- Slide that drives two notching dies and a cutter down through steel strap: 13 kN, 4.65 mm of stroke.
- Datum, slide raised: x rearward from the cam's shaft, z from the underside of the tool's foot, y from the strap's centre.
- Slideway: x -25 to 18, 27 mm wide.
- Follower Ø30 x 19.6 on a Ø16 shaft, 26.4 long with 0.5 chamfers, at x -1.1, z 45.9. The cam, 16 wide, turns above it.
- Dies 36 x 7.6 x 5, backs at z 22, centre x -4, y ±6.05. M4 threads at x -12.6 and 10.4, dowel Ø3 at x -1.1.
- Cutter 23 wide, 3 thick, at the rear; top z 27. A Ø2 pin at z 24.3 lifts it.
- Two strap lifters hang from its side at y 13.5 by 4 x 4 hooks at z 34, x -14.5 and 8.5.
- Return: Ø5 lugs on both sides of the cam, reaching y ±13, top at z 76.4, x -15.8. They swing 130° down and rearward, 16 from the cam's axis at x -0.3, z 78.
- 2,000 a year, greased.

The 13 kN comes in at the follower and leaves through the dies, so I make a fork on a solid floor. It is milled from 42CrMo4 bar, already quenched and tempered, and blackened.

The body is 42.9 x 26.9 mm, which leaves 0.1 mm in the slideway each way. A 20 mm slot takes the follower and leaves cheeks of 3.45 mm. The shaft is a little shorter than the body is wide, and chamfered, so it bears on 2.7 mm of each: 13,000/(2 x 2.7 x 16) = 150 MPa, well within this steel.

The floor is 8 mm thick. A channel 1.2 mm deep in its underside holds both dies in line, so their screws need not. The screw heads are sunk from above, clear of the follower.

A step at the rear gives the cutter a shelf to push on. At the front, the cheeks rise into hooks over the lugs, and these are hardened because the lugs rub there. Two 5.8 mm holes take the lifters' hooks.

CAD program (CadQuery, mm):

```python
"""Die holder. Here y is 0 at the slideway's wall beside the lifters, so the strap's centre lies at y -13.5."""

import math
import cadquery as cq


def polar(radius, angle, about=(0, 0)):
    return about[0] + radius * math.cos(math.radians(angle)), about[1] + radius * math.sin(math.radians(angle))


def turned(u, v, angle, about=(0, 0)):
    """The point u along and v across a line that leaves about at that angle."""
    return polar(v, angle + 90, polar(u, angle, about))


SEAL_AT = (0, 78)
SEAL_REST = 4
SLIDEWAY = 27
MID = -SLIDEWAY / 2  # the middle of the strap
WAY_FRONT = -25
WAY_REAR = 18
RUN = 0.05
TIGHT = 0.03
THROW = 0.3
CAM_AXIS = polar(THROW, 180, SEAL_AT)
CAM_R = 19
CAM_CENTRE = polar(2.75, 131)
LUG_AT = polar(16, 191)
LUG_R = 2.5
DIE_X = -4
DIE_PITCH = 11.5
DIE_WIDE = 7.6
DIE_NARROW = 4.2
DIE_PLAY = 0.15
DIE_HOLES = [(k - 1.25) * DIE_PITCH for k in range(3)]
DIE_ROWS = [MID + s * ((DIE_WIDE + DIE_NARROW) / 2 + DIE_PLAY) for s in (-1, 1)]
DIE_GRIP, DIE_DOWEL_D, CHANNEL_W, CHANNEL_DEPTH = 2.6, 3, DIE_ROWS[1] - DIE_ROWS[0] + DIE_WIDE + RUN, 1.2
HOLDER_FOOT, HOLDER_FLOOR, HOLDER_TOP, FORK_W = 22, 30, 82.5, 20
FOLLOWER_D = 30
FOLLOWER_SEAT = 16
FOLLOWER_X = DIE_X - DIE_HOLES[1]
CAM_REST = turned(*CAM_CENTRE, SEAL_REST, CAM_AXIS)
FOLLOWER_AT = FOLLOWER_X, CAM_REST[1] - math.sqrt((CAM_R + FOLLOWER_D / 2 + RUN) ** 2 - (CAM_REST[0] - FOLLOWER_X) ** 2)
HOOK_Z = turned(*LUG_AT, SEAL_REST, CAM_AXIS)[1] + LUG_R
CUTTER_T = 3
CUTTER_TOP = 27
CUTTER_PIN_Z = 24.3
CUTTER_SEAT = WAY_REAR - CUTTER_T - 0.25
CUTTER_PIN_D = 2
LIFTERS = [DIE_X + 1 + s * DIE_PITCH for s in (-1, 1)]  # x of the strap lifters' hooks
LIFTER_EYE = 34
LIFTER_SEAT_D = 5.8
CLEARANCE, COUNTERBORE = {4: 4.5, 6: 6.6, 8: 9}, {4: 7.5, 6: 11, 8: 14}


def holder_body():
    front, rear, foot = WAY_FRONT + RUN, WAY_REAR - RUN, HOLDER_FOOT - CHANNEL_DEPTH
    corners = [(front, foot), (rear, foot), (rear, 62), (-10, 62), (-13.5, 66), (-13.5, HOLDER_TOP), (-20.5, HOLDER_TOP), (front, 78)]
    body = cq.Workplane("XZ", origin=(0, -RUN, 0)).polyline(corners).close().extrude(SLIDEWAY - 2 * RUN)
    for x, z, radius in [(rear, 62, 1), (-13.5, HOLDER_TOP, 2), (-20.5, HOLDER_TOP, 2), (front, 78, 2)]:
        body = body.edges("|Y").edges(cq.selectors.NearestToPointSelector((x, MID, z))).fillet(radius)

    # the lugs swing here, under the hooks
    room_r = 19.5
    half = math.sqrt(room_r**2 - (HOOK_Z - CAM_AXIS[1]) ** 2)
    room = (
        cq.Workplane("XZ")
        .moveTo(CAM_AXIS[0] - half, HOOK_Z)
        .threePointArc((CAM_AXIS[0], CAM_AXIS[1] - room_r), (CAM_AXIS[0] + half, HOOK_Z))
        .close()
        .extrude(SLIDEWAY)
        .edges("|Y")
        .edges("<X")
        .fillet(3.1)
    )
    return body.cut(room)


fork = cq.Workplane(origin=(0, MID, HOLDER_FLOOR)).box(80, FORK_W, 80, centered=(True, True, False))
# the channel keeps the upper dies in line
channel = cq.Workplane(origin=(0, MID, HOLDER_FOOT - CHANNEL_DEPTH)).box(80, CHANNEL_W, CHANNEL_DEPTH, centered=(True, True, False))
cutter_seat = cq.Workplane(origin=(WAY_REAR, MID, CUTTER_TOP - 20)).box(2 * (WAY_REAR - CUTTER_SEAT), SLIDEWAY, 20, centered=(True, True, False))
follower_seat = cq.Workplane("XZ").pushPoints([FOLLOWER_AT]).circle(FOLLOWER_SEAT / 2).extrude(SLIDEWAY)
lifter_seats = cq.Workplane("XZ").pushPoints([(x, LIFTER_EYE) for x in LIFTERS]).circle(LIFTER_SEAT_D / 2).extrude(4)

holder = holder_body().cut(fork).cut(channel).cut(cutter_seat).cut(follower_seat).cut(lifter_seats)

floor = cq.Workplane("XY", origin=(0, 0, HOLDER_FLOOR))
holder = (
    holder.copyWorkplane(floor)
    .pushPoints([(DIE_X - x, y) for x in DIE_HOLES[::2] for y in DIE_ROWS])
    .cboreHole(CLEARANCE[4], COUNTERBORE[4], HOLDER_FLOOR - HOLDER_FOOT - DIE_GRIP, 10)
    .copyWorkplane(floor)
    .pushPoints([(FOLLOWER_X, y) for y in DIE_ROWS])
    .hole(DIE_DOWEL_D - TIGHT, 10)
    .copyWorkplane(cq.Workplane("YZ", origin=(WAY_REAR, 0, 0)))
    .pushPoints([(MID, CUTTER_PIN_Z)])
    .hole(CUTTER_PIN_D, 11)
)

result = holder
```
